We need the wheel that takes the drive out of a closed gearbox onto its output shaft, at 2:1.

The driving pinion is acetal: 17 teeth, module 0.3, 20°, shift +0.2, on an axis 7.65 mm from the shaft. Measured back from the cover's inner face, its teeth lie between 0.45 and 2.45 mm. Behind them comes a larger wheel, which this part must not touch. Both shafts can move 0.25 mm either way along their axes.

The shaft offers a knurled seat 2.1 mm across. Its tail is 1.96 mm, and a 2.46 mm journal ends in a shoulder 0.25 mm behind the cover. The wheel goes on from the tail. The gearbox wall is 5.8 mm from the shaft's axis. Torque is 8 mN m in normal running and 21 mN m under overload, at 3 rpm. Greased; 20,000 a year.

Twice 17 teeth on a 7.65 mm centre gives 34 teeth of module 0.3, with a shift of -0.2 to match the pinion. The tips are 10.68 mm across and clear the wall by 0.46 mm.

I choose brass. A plastic wheel on so small a knurl would have to carry 21 mN m at a radius of about 1 mm, some 20 N. Brass C260 strip is blanked, and the teeth are then hobbed.

The thickness is 1.5 mm. With both shafts' end play adverse, 0.2 mm still separates the wheel from the larger one behind it, and 0.8 mm of tooth stays in mesh.

The bore is 2 mm, a press on the 2.1 mm knurl. Its entry chamfer is only 0.1 mm. The shoulder is 2.46 mm across, and a chamfer of 0.3 mm would open the bore to 2.6 mm and leave the wheel nothing to stop on.

The model, in CadQuery:

```python
"""Last wheel. The tail journal leads it in, and it stops on the main journal's shoulder.
z = 0 is its rear face, 1.75 mm behind the cover's inner face, and z runs toward the cover."""

import math
import cadquery as cq


def polar(radius, angle):
    return radius * math.cos(math.radians(angle)), radius * math.sin(math.radians(angle))


STAGES = [
    (0.3, 10, 40, 0.25),
    (0.3, 16, 40, 0.2),
    (0.3, 16, 40, 0.2),
    (0.3, 16, 40, 0.2),
    (0.3, 17, 34, 0.2),
    (0.4, 12, 40, 0.3),
    (0.3, 16, 72, 0.2),
]
WHEELS = [(m, large, -shift) for m, small, large, shift in STAGES]
PRESSURE_ANGLE = 20
CUT_BACKLASH = 0.03
LAST_WHEEL_T, LAST_WHEEL_MOUTH = 1.5, 0.1
LAST_WHEEL_BORE = 2


def tip_diameter(module, teeth, shift):
    return module * (teeth + 2 + 2 * shift)


def gear_outline(module, teeth, shift, backlash=CUT_BACKLASH):
    """Involute spur gear with a tooth on +x."""
    pressure = math.radians(PRESSURE_ANGLE)
    base = module * teeth / 2 * math.cos(pressure)
    tip = tip_diameter(module, teeth, shift) / 2
    root = tip - 2.25 * module
    foot = max(base, root)

    def half_tooth(radius):
        roll = math.acos(min(base / radius, 1))
        at_pitch = (math.pi / 2 + 2 * shift * math.tan(pressure) - backlash / module) / teeth
        return math.degrees(at_pitch + math.tan(pressure) - pressure - math.tan(roll) + roll)

    pitch = 360 / teeth
    middle = (foot + tip) / 2
    outline = cq.Workplane("XY").moveTo(*polar(root, -half_tooth(foot)))
    for k in range(teeth):
        a = k * pitch
        if foot > root:
            outline = outline.lineTo(*polar(foot, a - half_tooth(foot)))
        outline = (
            outline
            .threePointArc(polar(middle, a - half_tooth(middle)), polar(tip, a - half_tooth(tip)))
            .threePointArc(polar(tip, a), polar(tip, a + half_tooth(tip)))
            .threePointArc(polar(middle, a + half_tooth(middle)), polar(foot, a + half_tooth(foot)))
        )
        if foot > root:
            outline = outline.lineTo(*polar(root, a + half_tooth(foot)))
        outline = outline.threePointArc(polar(root, a + pitch / 2), polar(root, a + pitch - half_tooth(foot)))
    return outline.close()


gear = WHEELS[4]
width = LAST_WHEEL_T
bore = LAST_WHEEL_BORE
mouth = LAST_WHEEL_MOUTH

result = (
    gear_outline(*gear)
    .extrude(width)
    .faces(">Z")
    .workplane(origin=(0, 0, width))
    .cskHole(bore, bore + 2 * mouth, 90)
)
```
